Body of a hand pipette: it houses the mechanism and hangs on the index finger while the thumb presses. At most 35 mm thick. Levels are from its foot, distances from the plunger axis, in mm.

- Mechanism, lowered from above: discs Ø22.6 from 26 to 58; a plate 24.3 wide from 81.2 to 83.2, which the bore steadies sideways. Its base lands at 24.5 with 50 N; hooks left and right, 6 wide and 10.3 out, pull up at 13.3 with 50 N.
- Foot: sliding collar Ø21.4.
- Front: panel 17.2 wide, 6.1 to 85.5, with T-studs at 22 and 63 (stems 4.4 and 2 wide, heads 1.7 wider) that drop 1.65, and a nib at 75; digits, 29 to 58, under a pane whose flange, 8.2 wide from 28.2 to 58.8, stands 1 mm behind the panel; ejector pad 17 wide, stopped at 77.5 under 40 N.
- Rear, at 19: Ø7 pinion head, 9.9 out, to be kept in; key access; Ø8 cover.
- Top: lid 25.5 wide, 25.3 back, underside 111 at the axis, rising evenly to 114.5 at the back.

Steam at 121 °C, ethanol. 50,000 a year.

The mechanism goes in from above, so the bore widens upward, from 22.4 mm across at level 13.5 to about 24.5 at 92. The long core of the mould leaves the same way. PP-GF30 takes steam and ethanol.

Four ribs inside carry the base. Their tops offer about 8.2 mm², so 50 N gives 50 / 8.2 = 6 MPa. They end at 13.5, above the open foot, where the hooks catch under them: 50 / 4.2 = 12 MPa.

In front, a recess 0.9 mm deep takes the panel, with two keyholes and a latch slot in its floor. The ejector's slot is 17.5 mm wide and ends at 77.5 as its stop. Behind, two small ribs stand 0.1 to 0.2 mm from the pinion head and keep it in.

The grip is 29.4 mm deep at most. A hook reaches about 39 mm back over the finger, and a pocket from above cores its root, which would otherwise sink. Twelve grooves, 0.5 mm deep, run round the back.

The part in CadQuery (millimetres):

```python
"""Handle."""

import math
import cadquery as cq

DRAFT = 0.6
LEAN = math.tan(math.radians(DRAFT))
GRIP = [(0, 12.4, 12.4, 12.4, 2, 2, 0, 0), (15, 13, 13.2, 13.4, 2.2, 2.1, 0, 0), (30, 13.4, 13.9, 14.2, 2.5, 2.1, 0, 0),
        (50, 13.7, 14.5, 14.5, 2.7, 2.2, 0, 0), (70, 13.8, 14.7, 14.7, 2.8, 2.3, 0, 0), (88, 13.8, 14.7, 14.7, 2.8, 2.3, 0, 0),
        (100, 13.8, 14.6, 14.7, 2.6, 2.3, 0, 0)]
HOOK = [(104.5, 13.8, 14.5, 15, 2.5, 2.3, 0.12, 0), (107.2, 13.8, 14.4, 19, 2.4, 2.3, 0.15, 0.3), (108.7, 13.8, 14.4, 25, 2.4, 2.3, 0.17, 1.9),
        (109.4, 13.8, 14.4, 31, 2.4, 2.3, 0.18, 6.8), (110, 13.8, 14.3, 37, 2.4, 2.3, 0.19, 15.8), (110.7, 13.8, 14.3, 39.5, 2.4, 2.4, 0.2, 16.5),
        (111.5, 13.8, 14.2, 35, 2.4, 2.6, 0.2, 8.8), (112.1, 13.6, 14, 30, 2.4, 2.5, 0.17, 2.4), (112.3, 13.2, 13.7, 26.5, 2.4, 2.3, 0.14, 0)]
ROOM = [(13.5, 11.2, 11.2, 11.6, 2.2, 2.1), (29, 11.6, 11.9, 12.6, 2.4, 2.1), (50, 11.85, 12.35, 12.8, 2.4, 2.2),
        (70, 12.05, 12.6, 13, 2.4, 2.3), (92, 12.25, 12.8, 13.2, 2.4, 2.3), (118, 12.5, 13.05, 13.45, 2.4, 2.3)]
MOUTH_R = 11.2
RIB_PITCH, RIB_TOP, RIBS, GROOVE_W, GROOVE_DEPTH = 7.7, 99.7, 12, 2, 0.5
PANEL = [(-4, 103), (-4, 72), (-0.8, 45), (5, 20), (10, 8.5), (16, 4.5)]  # edge of the ribbed panel, from the side
SEAM_W, SEAM_DEPTH = 0.8, 0.62
DECK_Z, DECK_SLOPE, DECK_T = HOOK[-1][0], HOOK[-1][6], 1.3
DECK = (12.8, 13.3, 25.8, 2.4, 2.2)
LEDGE_X = 9.7
LEDGE_Z = ROOM[0][0]
WINDOW_W = 17.4
WINDOW_L = 79.5
WINDOW_TOP = 85.5
WINDOW_ARCH = 1.2
WINDOW_SUNK = 0.9
SIGHT_W, SIGHT, SIGHT_LIP = 6.6, (29, 58), 0.8
STUDS, STUD_H, STUD_LIP = [(2.2, 11.3, 22), (1, 12.4, 63)], 1.5, 0.85  # the surround's studs: half stem, inside of the wall, level
SLIDE_ON, NIB_Z, NIB_W = STUD_H + 0.15, 75, 1.8
SHELF = 26
PLATE_T = 1.5
KEY_Z = 19
KEY_Y = 6.3
KEY_D = 7
KEY_L = 3.6
COVER_Y = 12.8
COVER_D = 8
KEYWAY_D = 4.8
KEYWAY_L = 1.7
EJECT = 6
PAD_Z = 83.5


def section(z, half, front, back, full_front, full_back, slope=0, droop=0, grow=0, right=False):
    """A rounded outline about the axis, which may slope and curl down behind; or its right half."""
    points = []
    for k in range(24):
        t = math.radians(15 * k - 90)
        c, s = math.cos(t), math.sin(t)
        reach, full = (back + grow, full_back) if s > 0 else (front + grow, full_front)
        r = (abs(c) ** full + abs(s) ** full) ** (-1 / full)
        y = reach * r * s
        points.append(cq.Vector((half + grow) * r * c, y, z + slope * y - droop * max(y / reach, 0) ** 4))
    if not right:
        outline = cq.Edge.makeSpline(points[21:] + points[:21], periodic=True, parameters=list(range(25)))
        return cq.Wire.assembleEdges([outline])
    ways = [cq.Vector(points[1].x, 0, 0), cq.Vector(-points[11].x, 0, 0)]
    outline = cq.Edge.makeSpline(points[:13], tangents=ways, parameters=list(range(13)), scale=False)
    return cq.Wire.assembleEdges([outline, cq.Edge.makeLine(points[12], points[0])])


def eased(rows):
    """The rows with their corners cut twice, so that a loft flows through them."""
    for _ in range(2):
        rows = [rows[0], *([p + f * (q - p) for p, q in zip(a, b)] for a, b in zip(rows, rows[1:]) for f in (0.25, 0.75)), rows[-1]]
    return rows


def lofted(rows, grow=0, right=False):
    return cq.Workplane(obj=cq.Solid.makeLoft([section(*row, grow=grow, right=right) for row in eased(rows)]))


def row_at(rows, z):
    a, b = next((a, b) for a, b in zip(eased(rows), eased(rows)[1:]) if b[0] >= z)
    return [p + (q - p) * (z - a[0]) / (b[0] - a[0]) for p, q in zip(a, b)]


def turned(*points, plane="XZ"):
    """Revolves (radius, height) points about the plane's upright axis."""
    return cq.Workplane(plane).polyline(points).close().revolve(360, (0, 0, 0), (0, 1, 0))


def window_prism():
    half, corner = WINDOW_W / 2, WINDOW_TOP - WINDOW_ARCH
    return (
        cq.Workplane("XZ")
        .moveTo(-half, corner)
        .ellipseArc(half, WINDOW_L - WINDOW_ARCH, 180, 360)
        .threePointArc((0, WINDOW_TOP), (-half, corner))
        .close()
        .extrude(20)
    )


def panel_prism(inset, half=20):
    """All that lies behind the ribbed panel's edge."""
    edge = [(y + inset, z + inset * (z < 20)) for y, z in PANEL]
    return (
        cq.Workplane("YZ", origin=(-half, 0, 0))
        .spline(edge, tangents=[(0, -1), (1, -0.4)])
        .lineTo(21, edge[-1][1])
        .lineTo(21, 112.3 - inset)
        .lineTo(0, 108.2 - inset)
        .spline([edge[0]], tangents=[(-21, 108.2 - 112.3), (0, -1)], includeCurrent=True)
        .close()
        .extrude(2 * half)
    )


def handle_skin():
    """The right half of the handle's outside, with its ribs and the seam round them."""
    groove = [(-0.7 * GROOVE_W, 0.25), (-0.3, -GROOVE_DEPTH), (0.3, -GROOVE_DEPTH), (0.7 * GROOVE_W, 0.25)]
    levels = [RIB_TOP - k * RIB_PITCH for k in reversed(range(RIBS))]
    ribbed = cq.Solid.makeLoft([section(z + dz, *row_at(GRIP, z)[1:], grow=grow) for z in levels for dz, grow in groove], True)
    band = cq.Workplane(origin=(0, 0, levels[0] - GROOVE_W * 0.65)).box(
        50, 50, RIB_TOP - levels[0] + GROOVE_W * 1.3, centered=(True, True, False)
    )
    grooves = panel_prism(SEAM_W / 2).intersect(band).cut(cq.Workplane(obj=ribbed))
    seam = panel_prism(0).cut(panel_prism(SEAM_W, 25)).cut(lofted(GRIP + HOOK, -SEAM_DEPTH))
    return (
        lofted(GRIP + HOOK, right=True)
        .cut(turned((GRIP[0][1] - 1.4, -1), (15, -1), (15, 15 - GRIP[0][1] + 0.4)))
        .cut(seam)
        .cut(grooves)
    )


def handle_room():
    """The room that opens upward: bore, seat of the top insert and a pocket in the hook's root, less the ribs."""
    seat = cq.Solid.extrudeLinear(section(DECK_Z - DECK_T, *DECK, DECK_SLOPE, grow=0.05), [], cq.Vector(0, 0, 10))
    pocket = (
        cq.Workplane(origin=(0, 10, 108.5))
        .ellipse(7.5, 4.6)
        .transformed(offset=(0, 2.5, 6.5))
        .ellipse(9.5, 10.5)
        .loft()
    )
    ribs = (
        cq.Workplane(origin=(0, 0, LEDGE_Z))
        .rarray(2 * LEDGE_X + 2.8, 4.1, 2, 2)
        .rect(3, 1.5)
        .extrude(SHELF - PLATE_T - LEDGE_Z, taper=DRAFT)
    )
    # a pad for the cover's beads, and two ribs that keep the calibration pinion in
    rib_x, rib_y = (KEY_D - 0.8) / 2, KEY_Y + KEY_L + 1.1
    pad = (
        cq.Sketch()
        .push([(0, COVER_Y - KEYWAY_L + 0.95)])
        .rect(KEY_D, 2)
        .push([(-rib_x, rib_y), (rib_x, rib_y)])
        .rect(1.2, 2)
        .reset()
        .clean()
    )
    keeper = cq.Workplane(origin=(0, 0, LEDGE_Z)).placeSketch(pad).extrude(KEY_Z + KEY_D / 2 - LEDGE_Z, taper=DRAFT)
    return lofted(ROOM).union(cq.Workplane(obj=seat)).union(pocket).cut(ribs).cut(keeper)


def handle_front():
    """What opens forward: the window's recess, the ejector's slot, the sight, and the surround's keyholes and latch."""
    openings = (
        cq.Sketch()
        .push([(0, (sum(SIGHT) + SLIDE_ON) / 2)])
        .rect(SIGHT_W + 2 * SIGHT_LIP + 0.4, SIGHT[1] - SIGHT[0] + 2 * SIGHT_LIP + SLIDE_ON + 0.6)
        .reset()
        .vertices()
        .fillet(1.5)
        .reset()
        .push([(0, PAD_Z - EJECT + 20)])
        .rect(WINDOW_W + 0.1, 40)
        .push([(0, NIB_Z + 0.2 - 1.2)])
        .rect(NIB_W + 0.4, 2.4)
    )
    for stem, _, z in STUDS:
        for half, rise in ((stem, 0), (stem + STUD_LIP, SLIDE_ON)):
            openings = openings.push([(0, z + rise)]).rect(2 * half + 0.3, STUD_H + 0.4)
    openings = openings.reset().clean()
    return (
        window_prism()
        .cut(lofted(GRIP, -WINDOW_SUNK))
        .union(cq.Workplane("XZ", origin=(0, -8, 0)).placeSketch(openings).extrude(12))
    )


def handle_mouth():
    return turned((0, 0), (MOUTH_R, 0), (MOUTH_R - LEAN * LEDGE_Z, LEDGE_Z), (0, LEDGE_Z))


def handle_keyway():
    return turned(
        (0, 10.8), (KEYWAY_D / 2, 10.8), (KEYWAY_D / 2, COVER_Y), (COVER_D / 2 + 0.1, COVER_Y), (COVER_D / 2 + 0.3, 20), (0, 20),
        plane="XY",
    ).translate((0, 0, KEY_Z))


handle = handle_skin().mirror("YZ", union=True)
for hollow in (handle_room(), handle_mouth(), handle_front(), handle_keyway()):
    handle = handle.cut(hollow)

result = handle
```
